The fixed foot of a six-axis robot arm holds the drive that turns everything above it. Heights are from the mounting face, positions from the turning axis. Below, a plate offers four M10 threads on a 160 mm square and two 6 mm pins, 87 mm ahead and 62 mm to either side. A reducer seats at 161 mm: body 90 mm, flange 115 by 9 mm, twelve M4 screws on 102 mm. The turning link, 164 mm across, starts at 172 mm. A 60 mm square motor, 92 mm long, hangs 92 mm behind the axis from a 5 mm plate whose top is at 109 mm; it must slide 3 mm to tension a belt. Four M5 screws with 10 mm washers hold the plate from above. A 102 by 92 mm connector plate, its middle at 62 mm, closes the rear, 180 mm back. A 3 mm floor plate on six M4 screws closes the underside and must not stand proud. The arm's cables are tied to a bar inside. A stop on an M10 stud, 70 mm behind the axis, reaches into a groove under the turning link. Loads: 280 N m tilting, 127 N m twisting, 400 N down. Splashes; 20 a year.

Twenty a year suits sand casting in A356: a pattern is cheap, and one core forms column and motor box together. Walls are about 5 mm in the column, and 8 mm thinning to 5 mm in the box, with 1.2° draft.

The casting is open below, so motor, plate and belt go in from there. Its foot is 190 mm square and 16 mm thick. The arm turns, so the worst tilt lies along a diagonal of the bolts, 226 mm long, and loads one M10 bolt with only 280 / 0.226 = 1,240 N.

Machining is kept mainly to what locates something: mounting face, top rim, the 90 mm H7 reducer bore, the motor plate's ledges and the rear face. One pin enters a reamed hole and the other a short slot, which takes up error in their distance. Four slots in the box's roof, 8.2 mm long for 5 mm screws, let the motor plate slide 3.2 mm, where 3 mm is needed. Their spot faces are 14 mm across, because 12 mm ones would stop the 10 mm washers after only 2 mm. At the ends of its travel a washer bares up to 0.7 mm of its slot, so the slots are sealed with silicone against splashes once the belt is tight. An M10 thread in the top rim takes a stop for the turning link.

The model, in FreeCAD:

```python
"""Base."""

import math
import FreeCAD as App
import Part
from FreeCAD import Vector

PITCH = {3: 0.5, 4: 0.7, 5: 0.8, 6: 1, 8: 1.25, 10: 1.5, 12: 1.75}
CLEAR = {3: 3.4, 4: 4.5, 5: 5.5, 6: 6.6, 8: 9, 10: 11}
DRAFT = 1.2  # degrees, on all castings
STOCK = 2  # machining allowance
WALL = 5  # of the castings
LEAD = 0.5  # lead-in chamfer of seats
DRILL_POINT = 140


def ring(pcd, count, start=0.0, centre=(0, 0)):
    """The places of a bolt circle."""
    turns = [math.radians(start + 360 * k / count) for k in range(count)]
    return [(centre[0] + pcd / 2 * math.cos(t), centre[1] + pcd / 2 * math.sin(t)) for t in turns]


def polar(radius, angle, centre=(0, 0)):
    return ring(2 * radius, 1, angle, centre)[0]


def grid(us, vs):
    return [(u, v) for u in us for v in vs]


def oblong(u0, u1, v0, v1, r):
    """The corner circles of a rounded rectangle."""
    return [(u0 + r, v0 + r, r), (u1 - r, v0 + r, r), (u1 - r, v1 - r, r), (u0 + r, v1 - r, r)]


FRAME_60_SCREW = 5
J1_GEAR_OD, J1_GEAR_PCD, J1_GEAR_COUNT, J1_GEAR_SCREW, J1_GEAR_BODY = 115, 102, 12, 4, 90
MARK, MARK_DEPTH = 2, 1.5  # the zero marks that meet across each joint
TIE_BAR = 7
FOOT, FOOT_T, FOOT_HOLES = 190, 16, grid((-80, 80), (-80, 80))
FOOT_PIN = 6
FOOT_PINS = grid((87,), (-62, 62))
COLUMN_R, BASE_TOP, J1_SEAT = 82, 171, 161
BOX_REAR, BOX_HALF, BOX_TOP = -180, 60, 142
J1_MOTOR_FACE = 104
J1_PLATE_SCREWS = grid((-118, -86), (-42, 42))
FLOOR_RECESS = 5.5
FLOOR_OUTLINE = [(41, -41, 45), (41, 41, 45), (-41, 41, 45), (-92, 75, -10), (-166, 55, 10), (-166, -55, 10), (-92, -75, -10), (-41, -41, 45)]
FLOOR_SCREWS = grid((-63, 63), (-63, 63)) + grid((-160,), (-59, 59))
PANEL_Z = 62
PANEL_WINDOW = (84, 72)
PANEL_SCREWS = grid((-45, 45), (-40, 40))
BASE_TIE = (-36, 26)  # x, z
STOP_R = 70
STOP_M = 10
STOP_STUD = 12
PLANES = {"X": App.Rotation(Vector(1, 1, 1), 120), "Z": App.Rotation()}
CENTRE = ((0, 0),)


def sign(side):
    return 1 if side[0] == "+" else -1


def outline(corners, level=0.0, inset=0.0):
    """The taut band round circles (x, y, r), anticlockwise; a negative r is a hollow."""
    circles = [(Vector(x, y, level), r - inset) for x, y, r in corners]
    turns = []
    for (a, ra), (b, rb) in zip(circles, circles[1:] + circles[:1]):
        turns.append(math.atan2(b.y - a.y, b.x - a.x) - math.acos((ra - rb) / (b - a).Length))
    arcs = []
    for k, (centre, r) in enumerate(circles):
        first = turns[k - 1]
        sweep = (turns[k] - first) % (2 * math.pi)
        if r < 0:
            sweep -= 2 * math.pi
        arcs.append([centre + Vector(math.cos(t), math.sin(t), 0) * r for t in (first, first + sweep / 2, first + sweep)])
    edges = []
    for arc, following in zip(arcs, arcs[1:] + arcs[:1]):
        edges += [Part.Arc(*arc).toShape(), Part.LineSegment(arc[2], following[0]).toShape()]
    return Part.Wire(edges)


def rounded(body, radius, *levels):
    """Rounds the rims that lie at these heights."""
    rims = [e for e in body.Edges if any(abs(e.CenterOfMass.z - z) < 1e-4 for z in levels)]
    return body.makeFillet(radius, rims)


def slab(corners, start, end, axis="Z"):
    """An outline extruded between two levels of an axis."""
    face = Part.Face(outline(corners, min(start, end)))
    body = face.extrude(Vector(0, 0, abs(end - start)))
    return body.transformed(App.Placement(Vector(), PLANES[axis]).toMatrix())


def drawn_in(height):
    """How far draft draws an outline in at that height."""
    return height * math.tan(math.radians(DRAFT))


def mound(corners, start, end, edge):
    """An outline drawn up with draft, its top rim rounded."""
    body = Part.makeLoft([outline(corners, start), outline(corners, end, drawn_in(end - start))], True, True)
    return rounded(body, edge, end)


def round_mound(r, start, end):
    return Part.makeCone(r, r - drawn_in(end - start), end - start, Vector(0, 0, start))


def spun(points):
    """A profile of (r, z) revolved about z."""
    corners = [Vector(r, 0, z) for r, z in points]
    face = Part.Face(Part.makePolygon(corners + corners[:1]))
    return face.revolve(Vector(0, 0, 0), Vector(0, 0, 1), 360)


def sink(side, level, profile, spots):
    """A revolved profile of (r, depth) at each place."""
    tool = spun([(r, level - sign(side) * depth) for r, depth in profile])
    plane = App.Placement(Vector(), PLANES[side[1]])
    places = [plane * App.Placement(Vector(u, v, 0), App.Rotation()) for u, v in spots]
    return Part.Compound([tool.transformed(place.toMatrix()) for place in places])


def tip(d):
    return d / 2 / math.tan(math.radians(DRILL_POINT / 2))


def pocketed(side, level, corners, depth):
    return slab(corners, level, level - sign(side) * depth, side[1])


def bored(side, level, d, depth, spots=CENTRE, fit=False):
    """A round pocket; a fit is H7 and has a lead-in."""
    mouth = [(d / 2 + LEAD, 0), (d / 2, LEAD)] if fit else [(d / 2, 0)]
    return sink(side, level, [(0, 0), *mouth, (d / 2, depth), (0, depth)], spots)


def drilled(side, level, d, depth, spots=CENTRE):
    return sink(side, level, [(0, 0), (d / 2, 0), (d / 2, depth), (0, depth + tip(d))], spots)


def tapped(side, level, m, depth, spots=CENTRE):
    core, deeper = round(m - PITCH[m] + 0.01, 1), depth + 3 * PITCH[m]
    return sink(side, level, [(0, 0), (m / 2, 0), (m / 2, depth), (core / 2, depth), (core / 2, deeper), (0, deeper + tip(core))], spots)


def grooved(side, level, width, depth, paths):
    """Round-ended grooves; a path is two points of a line."""
    return Part.Compound([pocketed(side, level, [(u, v, width / 2) for u, v in path], depth) for path in paths])


def zero_mark(side, level, angle, inner, outer, centre=(0, 0)):
    """A radial notch that lines up with the next link's when the axis stands at zero."""
    return grooved(side, level, MARK, MARK_DEPTH, [[polar(r, angle, centre) for r in (inner, outer)]])


def shifted(spots, by):
    return [(u + by[0], v + by[1]) for u, v in spots]


def base_skin():
    column = round_mound(COLUMN_R + drawn_in(BASE_TOP), -STOCK, BASE_TOP + STOCK)
    box = mound(oblong(BOX_REAR - 5.7, 0, -BOX_HALF, BOX_HALF, 12), -STOCK, BOX_TOP, edge=8)
    foot = mound(oblong(-FOOT / 2, FOOT / 2, -FOOT / 2, FOOT / 2, 14), -STOCK, FOOT_T, edge=2)
    box_foot = mound(oblong(BOX_REAR - 3, 0, -BOX_HALF - 10, BOX_HALF + 10, 10), -STOCK, FOOT_T + 4, edge=3)
    skin = column
    for body in (box, foot, box_foot):
        skin = skin.fuse(body).removeSplitter()
    return skin


def base_core():
    half, ledge = BOX_HALF - 8, J1_MOTOR_FACE + FRAME_60_SCREW - STOCK
    core = rounded(slab(oblong(BOX_REAR + 10, 0, -half, half, 8), -8, BOX_TOP - 6), 4, -8, BOX_TOP - 6)
    for y in (-49, 49):
        core = core.cut(slab(oblong(-127, -60, y - 14, y + 14, 5), ledge, BOX_TOP))  # ledges for the motor plate
    column = rounded(round_mound(COLUMN_R + drawn_in(BASE_TOP) - WALL, -9, J1_SEAT - 11), 8, J1_SEAT - 11)
    core = core.fuse(column).removeSplitter()
    core = core.fuse(Part.makeCylinder(J1_GEAR_BODY / 2 - STOCK, BASE_TOP - J1_SEAT + 20, Vector(0, 0, J1_SEAT - 20))).removeSplitter()
    core = core.fuse(Part.makeCylinder(J1_GEAR_OD / 2 - 1, BASE_TOP + 8 - J1_SEAT - STOCK, Vector(0, 0, J1_SEAT + STOCK))).removeSplitter()
    core = core.cut(Part.makeCylinder(TIE_BAR / 2, 180, Vector(BASE_TIE[0], -90, BASE_TIE[1]), Vector(0, 1, 0)))
    w, h = PANEL_WINDOW
    window = slab(oblong(-w / 2, w / 2, PANEL_Z - h / 2, PANEL_Z + h / 2, 10), BOX_REAR - 0.1, BOX_REAR + 20, "X")
    return core.fuse(window).removeSplitter()


ledge = J1_MOTOR_FACE + FRAME_60_SCREW
base = base_skin().cut(base_core())

# mounting face
base = base.cut(Part.makeCylinder(600, 50, Vector(0, 0, 0), Vector(0, 0, -1)))
# floor plate recess
base = base.cut(pocketed("-Z", 0, FLOOR_OUTLINE, FLOOR_RECESS))
# motor plate ledges
base = base.cut(pocketed("-Z", ledge - 3, oblong(-134, -52, -50, 50, 10), 3))
# floor plate screws
base = base.cut(tapped("-Z", FLOOR_RECESS, 4, 7, FLOOR_SCREWS))
# foot bolts
base = base.cut(drilled("-Z", 0, CLEAR[10], FOOT_T + 5, FOOT_HOLES))
# foot pin hole
base = base.cut(drilled("-Z", 0, FOOT_PIN, 10, FOOT_PINS[:1]))
# foot pin slot, takes up the error in the pins' distance
base = base.cut(grooved("-Z", 0, FOOT_PIN + 0.04, 10, [shifted([(0, -1), (0, 1)], FOOT_PINS[1])]))
# top rim
base = base.cut(Part.makeCylinder(600, 50, Vector(0, 0, BASE_TOP)))
# reducer seat
base = base.cut(bored("+Z", BASE_TOP, J1_GEAR_OD + 2, BASE_TOP - J1_SEAT))
# reducer bore
base = base.cut(bored("+Z", J1_SEAT, J1_GEAR_BODY, 12, fit=True))
# reducer screws
base = base.cut(tapped("+Z", J1_SEAT, J1_GEAR_SCREW, 13, ring(J1_GEAR_PCD, J1_GEAR_COUNT)))
# buffer stud
base = base.cut(tapped("+Z", BASE_TOP, STOP_M, STOP_STUD + 2, [(-STOP_R, 0)]))
# J1 zero mark
base = base.cut(zero_mark("+Z", BASE_TOP, 0, COLUMN_R - 1, COLUMN_R + 1))
# motor screw spot faces, room for the 10 mm washers to slide with the motor plate
base = base.cut(bored("+Z", BOX_TOP + 1, 14, 2, J1_PLATE_SCREWS))
# belt tension slots
base = base.cut(grooved("+Z", BOX_TOP - 1, 6.2, BOX_TOP - ledge - 0.5, [[(x - 1, y), (x + 1, y)] for x, y in J1_PLATE_SCREWS]))
# connector plate seat
base = base.cut(Part.makeCylinder(600, 50, Vector(BOX_REAR, 0, 0), Vector(-1, 0, 0)))
# connector plate screws
base = base.cut(tapped("-X", BOX_REAR, 4, 9, shifted(PANEL_SCREWS, (0, PANEL_Z))))

result = base.removeSplitter()
Part.show(result)
```
